A load binder's barrel turns and draws in two screws, each linked to a chain hook. This is the right-hand one. With the binder closed, z = 0 is the barrel's middle, where this screw's tip meets the other's.

- Nut: 1 inch, 5 threads an inch, ACME, right hand, from z = 108.1 to the barrel's mouth at 127. Its inner diameter is 20.3 mm, and its ridge passes the +x side at whole multiples of 5.08 mm. Behind it the barrel's bore is 27 mm.
- Travel is 101.6 mm outward. An M5 × 25 threaded pin across the screw then stops against the nut. It is put in through an opening at z = 4, 60° round from +x.
- A closed link of 18 mm bar, 18.5 mm at its weld and 24 mm wide inside, hangs in the screw's outer end, in line with +x.
- Pull: 40.9 kN, no yielding at 2 times, where every binder is proof loaded, no break below 3 times.
- Weather, salt, mud.
- 30,000 a year.

The pull and the closed link call for a solid eye, so the screw is forged in 42CrMo4, with the eye pierced and the shank turned and threaded. It is tempered and zinc plated together with its link.

The eye is a ring of 19 mm section, 25 mm inside and 63 mm outside. The link's weld passes the hole, and the ring fits the link's 24 mm width. It blends into a 26 mm neck.

The thread ends in a relief 4.5 mm wide and 19.4 mm across, with 1.5 mm corners. This is the smallest loaded section: 296 mm², so the direct pull gives 138 MPa at working load and 415 MPa at three times. The eye also bends, so its stress is higher and is still to be tested. The relief stays outside the nut even when closed.

The first 7 mm is plain and 19 mm across, so it enters the nut freely. The stop pin's hole crosses it 4 mm from the tip, beyond the loaded thread. The 25 mm pin stands out 3 mm at each end: enough to catch the nut, while clearing the 27 mm bore.

The part in CadQuery (millimetres):

```python
"""Right eye screw."""

from math import radians, tan
import cadquery as cq

MAJOR, PITCH, THREAD_ANGLE = 25.4, 5.08, 29
MINOR, PITCH_D = MAJOR - PITCH, MAJOR - PITCH / 2
SCREW_ROOT = MINOR - 0.5
ROOT_FLAT = 1.9  # leaves 0.3 of end play for quench, zinc and grit: a little looser than class 2G
LEAD_IN = 1.5  # chamfer where each thread starts
TIP_D, TIP_L = 19, 7  # the two plain tips meet in the barrel's middle when it is closed
STOP_AT, STOP_D, STOP_L = 4, 5, 25  # ISO 4026 threaded pin across the tip; it meets the nut when the screw is fully out
NECK_AT, NECK_D = 134, 26
RELIEF_W, RELIEF_D, RELIEF_R = 4.5, 19.4, 1.5  # in place of a run-out
RELIEF_AT = NECK_AT - RELIEF_W
EYE_AT, EYE_R, EYE_BAR, EYE_BLEND = 175, 22, 19, 8
SCREW_GROOVE = -PITCH, 26 * PITCH  # from clear of the tip into the relief
TEETH = 12


def thread_grooves(root, crest, start, end):
    """A right-hand ACME groove, turn by turn; its middle passes +x at z = start."""
    mouth = crest + 0.4
    wide = ROOT_FLAT + (mouth - root) * tan(radians(THREAD_ANGLE / 2))
    corners = [(root, -ROOT_FLAT), (mouth, -wide), (mouth, wide), (root, ROOT_FLAT)]
    helix = cq.Workplane(obj=cq.Wire.makeHelix(PITCH, PITCH, PITCH_D / 2))
    turn = (
        cq.Workplane("XZ")
        .polyline([(d / 2, w / 2) for d, w in corners])
        .close()
        .sweep(helix, isFrenet=True)
        .val()
    )
    return cq.Workplane().newObject(
        [turn.moved(cq.Location((0, 0, start + k * PITCH))) for k in range(round((end - start) / PITCH))]
    )


def screw_eye():
    """The forged ring with its blended neck."""
    ring = (
        cq.Workplane(obj=cq.Solid.makeTorus(EYE_R, EYE_BAR / 2))
        .rotate((0, 0, 0), (0, 0, 1), 90)
        .rotate((0, 0, 0), (1, 0, 0), 90)
        .translate((0, 0, EYE_AT))
    )
    return (
        cq.Workplane("XY", origin=(0, 0, NECK_AT))
        .cylinder(EYE_AT - EYE_R + EYE_BAR / 4 - NECK_AT, NECK_D / 2, centered=(True, True, False))
        .faces(">Z")
        .edges()
        .fillet(NECK_D / 2 - 1)
        .union(ring)
        .edges("%BSPLINE")
        .fillet(EYE_BLEND)
    )


def turned_shank():
    """The turned shank, from its tip to the neck, with the thread relief."""
    return (
        cq.Workplane("XZ")
        .lineTo(TIP_D / 2, 0)
        .lineTo(TIP_D / 2, TIP_L)
        .lineTo(MAJOR / 2, TIP_L + LEAD_IN)
        .lineTo(MAJOR / 2, RELIEF_AT)
        .lineTo(RELIEF_D / 2 + RELIEF_R, RELIEF_AT)
        .tangentArcPoint((-RELIEF_R, RELIEF_R))
        .lineTo(RELIEF_D / 2, NECK_AT - RELIEF_R)
        .tangentArcPoint((RELIEF_R, RELIEF_R))
        .lineTo(0, NECK_AT)
        .close()
        .revolve(360, (0, 0, 0), (0, 1, 0))
    )


threaded = (
    turned_shank()
    .cut(thread_grooves(SCREW_ROOT, MAJOR, *SCREW_GROOVE))
    .union(screw_eye())
)

# the stop pin's hole, 60° round from +x, in line with the barrel's opening
stop_hole = (
    cq.Workplane("YZ", origin=(0, 0, STOP_AT))
    .cylinder(STOP_L, STOP_D / 2)
    .rotate((0, 0, 0), (0, 0, 1), 90 - 360 / TEETH)
)

result = threaded.cut(stop_hole)
```
